Under a robot's tool adapter hangs a vacuum gripper, and this plate joins the two. The adapter's rim, 200 mm outside and 164 inside, has six M8 threads on a 182 mm circle, the first on the x axis. Below, two upright walls, 252 long in x and 12 thick, stand with their outer faces 240 apart; each has M6 threads in its top edge at x −100, 0 and 100. A hose fitting with an M25 × 1.5 thread, 11 mm long, must screw in at x −98, y 82. Panels of up to 900 N hang 390 mm below, at times on edge, which tips the joint with 350 N·m. Every kilogram saved is payload gained. 1,000 a year.

Weight counts, so the plate is aluminium 6061-T6, laser-cut and then drilled and tapped. At 252 × 240 it ends flush with the walls.

The 350 N·m pulls on one wall with 350 / 0.228 = 1.5 kN, or 0.5 kN for each M6 screw. The rim's nearest screws lie 35 mm inward of the wall's, so the plate bends with only about 9 MPa across its width. Strength would allow a thinner plate. The 12 mm is there for the hose fitting, whose 11 mm thread then has full depth without a welded boss.

A 140 mm hole in the middle takes out 0.5 kg where nothing bears on the plate. It stays inside the rim's 164 opening, so the rim keeps its whole seat. The screw holes are 9 mm for the rim and 6.6 for the walls.

CAD program (CadQuery, mm):

```python
"""Head plate."""

import math
import cadquery as cq


def ring(circle, count, phase=0.0):
    return [(circle / 2 * math.cos(a), circle / 2 * math.sin(a)) for a in (math.radians(phase + 360 * k / count) for k in range(count))]


def grid(xs, ys):
    return [(x, y) for x in xs for y in ys]


CLEAR = {3: 3.4, 4: 4.5, 5: 5.5, 6: 6.6, 8: 9, 10: 11, 12: 13.5, 16: 17.5, 20: 22, 24: 25}  # ISO 273
ADAPTER_D = 200
ADAPTER_RIM_HOLES = ring(182, 6)
HEAD_W, HEAD_L, PLATE_T = 252, 240, 12
WALL_SCREWS = grid((-100, 0, 100), ((PLATE_T - HEAD_L) / 2, (HEAD_L - PLATE_T) / 2))
LINE_ANGLE = 140
LINE_REACH = 28
FITTING_HOLE = ring(ADAPTER_D + 2 * LINE_REACH, 1, LINE_ANGLE)

plate = (
    cq.Workplane("XY")
    .box(HEAD_W, HEAD_L, PLATE_T, centered=(True, True, False))
    .edges("|Z")
    .fillet(4)
    .faces(">Z")
    .workplane(origin=(0, 0, PLATE_T))
    .hole(140)
    .pushPoints(ADAPTER_RIM_HOLES)
    .hole(CLEAR[8])
    .pushPoints(WALL_SCREWS)
    .hole(CLEAR[6])
    .pushPoints(FITTING_HOLE)
    .hole(25)
)

result = plate
```
